- Keeps a nozzle panel flat in the wall of a cleanroom air shower.
- The panel is painted steel sheet, 630 wide, 1065 high and 1.21 thick, held along its two upright sides. Its edges are folded back.
- The stiffener lies level on the panel's back, midway between two rows of nozzles. The rows are 380 apart, and their flanges are 150 in diameter.
- Load: air behind the panel at 375 Pa. One stiffener's share is 375 x 0.38 x 0.63 = 90 N, spread over the width.
- Room: 600 long, 220 high, 100 deep.
- Two per panel and four panels per machine: 800 a year.
- It stands in filtered air at 10 to 35 °C, and must not shed rust into it.

Between two nozzle rows the panel is a band 380 wide and only 1.21 thick. Its second moment is 380 x 1.21³ / 12 = 56 mm⁴, which lets it bulge under the air. A leg standing out behind it costs little metal and adds far more.

I chose a folded angle, 20 x 20 x 1.52, with about 2200 mm⁴. One leg lies on the panel and gives room for spot welds; the other stands out and carries the bending. Over the full 630 the load gives 90 x 630 / 8 = 7100 N·mm, or about 45 MPa at the tip of the leg.

The length is 560, which ends 35 mm inside each edge of the panel.

Paint cannot reach between the leg and the panel, so I use galvanised sheet, whose zinc guards that lap. The angle is cut by laser, folded once, and powder coated together with the panel.

The model, in build123d:

```python
"""Panel stiffener."""

from build123d import *

SHEET = 1.52
STIFFENER = (20, 20, 560)


def folded(points, t, radii=None):
    """Section of a folded sheet. The points lie on one face with the metal to their left; inside radii are t unless given."""
    near = [Vector(p) for p in points]
    normals = [Vector(a.Y - b.Y, b.X - a.X).normalized() for a, b in zip(near, near[1:])]
    corners = list(zip(normals, normals[1:]))
    far = [near[0] + normals[0] * t, *(p + (a + b) * (t / (1 + a.dot(b))) for p, (a, b) in zip(near[1:], corners)), near[-1] + normals[-1] * t]
    bends = [(r, a.cross(b).Z > 0) for r, (a, b) in zip(radii or [t] * len(corners), corners)]
    with BuildSketch() as section:
        with BuildLine():
            FilletPolyline(*near, radius=[r + t * left for r, left in bends])
            FilletPolyline(*far, radius=[r + t * (not left) for r, left in bends])
            Line(near[0], far[0])
            Line(near[-1], far[-1])
        make_face()
    face = section.face()
    return face if face.normal_at().Z > 0 else -face


def prism(plane, section, amount, both=False, mode=Mode.ADD):
    """Extrudes a section from a plane into the part being built."""
    extrude(plane * section, amount=amount, dir=plane.z_dir, both=both, mode=mode)


def angle_strip(a, b, strip_length):
    """A folded angle along z, with its heel at the origin and legs on x and y."""
    prism(Plane.XY, folded([(0, b), (0, 0), (a, 0)], SHEET), strip_length / 2, both=True)


with BuildPart() as stiffener:
    angle_strip(*STIFFENER)

result = stiffener.part
```
